A metal disc slides 40 mm up and down from mid travel to tune a microwave cavity. A coaxial feed passes through its middle. This part carries the feed's outer wall current from a fixed tube to the moving disc. Heights count from the disc's upper face at mid travel.

- Disc: aluminium, with a recess 128.1 in diameter and 5 deep in its upper face. The joint must conduct all round.
- Fixed tube: 116 outside, mouth at 145, lowered in from above. Its contact spring sits from 148 to 154 and measures 117.8 across when free. It must never leave its running surface.
- Lid: a PTFE bush of bore 129, from 66 to 93, which the part enters from below.
- Fixed screw heads begin at 319.
- 25 kW at 915 MHz, in air.
- Quantity: 10 a year.

The travel sets limits to the length. The sleeve is 250 mm long, with 5 of that in the disc's recess, so its rim stands at 245. With the disc fully down the rim is at 205, still 51 above the contact spring. Fully up it is at 285, 34 below the screw heads.

The bore of 117 clears the fixed tube by 0.5 all round and squeezes the spring by 0.4 on each side. The outside of 128 fits the recess and clears the PTFE bush by 0.5. That leaves a wall of 5.5.

At the top the bore opens to 118.4. This is wider than the free spring, so the tube can be lowered in without catching its fingers. The outside tapers there too, to find the bush.

It is 6061 aluminium like the disc, so a weld can join them and carry the current. Bore and outside are turned in one holding, which keeps them concentric.

CAD program (CadQuery, mm):

```python
"""Sleeve of the sliding disc, which the names below call the short.

z = 0 is the sleeve's lower end, 5 below the disc's upper face; SHORT_Z and SLEEVE_TOP count from the floor under the machine."""

import cadquery as cq

SHORT_Z = 1895
SHORT_T = 20
SHORT_TOP = SHORT_Z + SHORT_T
SLEEVE_R, SLEEVE_TOP = 64, 2160
COAX_R = 58

h, bore = SLEEVE_TOP - SHORT_TOP + 5, COAX_R + 0.5

result = (
    cq.Workplane("XZ")
    .polyline([
        (bore, 0),
        (SLEEVE_R - 0.5, 0),
        (SLEEVE_R, 0.5),
        (SLEEVE_R, h - 2),
        (SLEEVE_R - 0.7, h),
        (bore + 0.7, h),
        (bore, h - 2),
    ])
    .close()
    .revolve(360, (0, 0, 0), (0, 1, 0))
)
```
